Two gripper jaws slide in opposite directions past this pinion and must move equally, 40 mm each. Their racks (module 1, 20°, hardened but not ground) face each other with pitch lines 12 mm either side of a fixed 7.96 mm axle; from the top of the axle's collar, which has a 0.5 mm root radius, there is 12.5 mm of height, and the pinion is lowered in through a 27 mm opening. A blocked jaw at full air pressure puts 1005 N on the teeth at each side, while in normal use they carry little; a gripped part's centre may wander by 0.2 mm at most. It runs in grease, and 800 are made a year.

The racks fix 24 teeth on a 24 mm pitch circle. The tip circle is then 26 mm, which passes the opening.

I use 12 mm of the height as tooth width and leave 0.5 mm of end float. With one jaw blocked, the tooth root sees 1005/(12 × 1 × 0.337), about 250 MPa. Case-hardened 16MnCr5 stands that and wears slowly against hard racks. The blank is turned, the teeth are hobbed, and bore and faces are ground after hardening.

Unground racks vary a little, so a tight mesh could bind. I thin the pinion's teeth by 0.06 mm. Together with 0.04 mm of play in the 8 mm bore, that lets the part's centre float by 0.10 mm, half of what is allowed. The bore has 0.6 mm chamfers, so the pinion sits flat on the collar and not on its root radius.

CAD program (build123d, mm):

```python
"""Pinion."""

from math import acos, cos, pi, radians, sin, tan
from build123d import *

MODULE, TEETH, PRESSURE_ANGLE, PINION_W = 1, 24, 20, 12
BACKLASH = 0.06  # room for teeth that are hardened and not ground; only the pinion's teeth are thinned
PITCH_R, TOOTH_PITCH = MODULE * TEETH / 2, pi * MODULE
TIP_R, ROOT_R = PITCH_R + MODULE, PITCH_R - 1.25 * MODULE
AXLE_D = 8
AXLE_LEAD = 0.6


def polar(r, angle):
    return r * cos(angle), r * sin(angle)


base_r = PITCH_R * cos(radians(PRESSURE_ANGLE))

def involute(r):
    return tan(acos(base_r / r)) - acos(base_r / r)

def half_tooth(r):
    return (TOOTH_PITCH / 2 - BACKLASH) / (2 * PITCH_R) + involute(PITCH_R) - involute(r)

radii = [base_r + (TIP_R - base_r) * (k / 5) ** 2 for k in range(6)]
foot = 0.92 * pi / TEETH
with BuildPart() as pinion:
    with BuildSketch(mode=Mode.PRIVATE) as tooth:
        with BuildLine():
            for side in (1, -1):
                flank = Spline(*[polar(r, side * half_tooth(r)) for r in radii])
                root = TangentArc(flank @ 0, polar(ROOT_R, side * foot), tangent=-(flank % 0))
                Line(root @ 1, (0, 0))
            ThreePointArc(polar(TIP_R, half_tooth(TIP_R)), (TIP_R, 0), polar(TIP_R, -half_tooth(TIP_R)))
        make_face()
    with BuildSketch():
        Circle(ROOT_R)
        with PolarLocations(0, TEETH):
            add(tooth.sketch)
    extrude(amount=PINION_W)
    Hole(AXLE_D / 2)
    chamfer(edges(Select.LAST).filter_by(GeomType.CIRCLE), AXLE_LEAD)

result = pinion.part
```
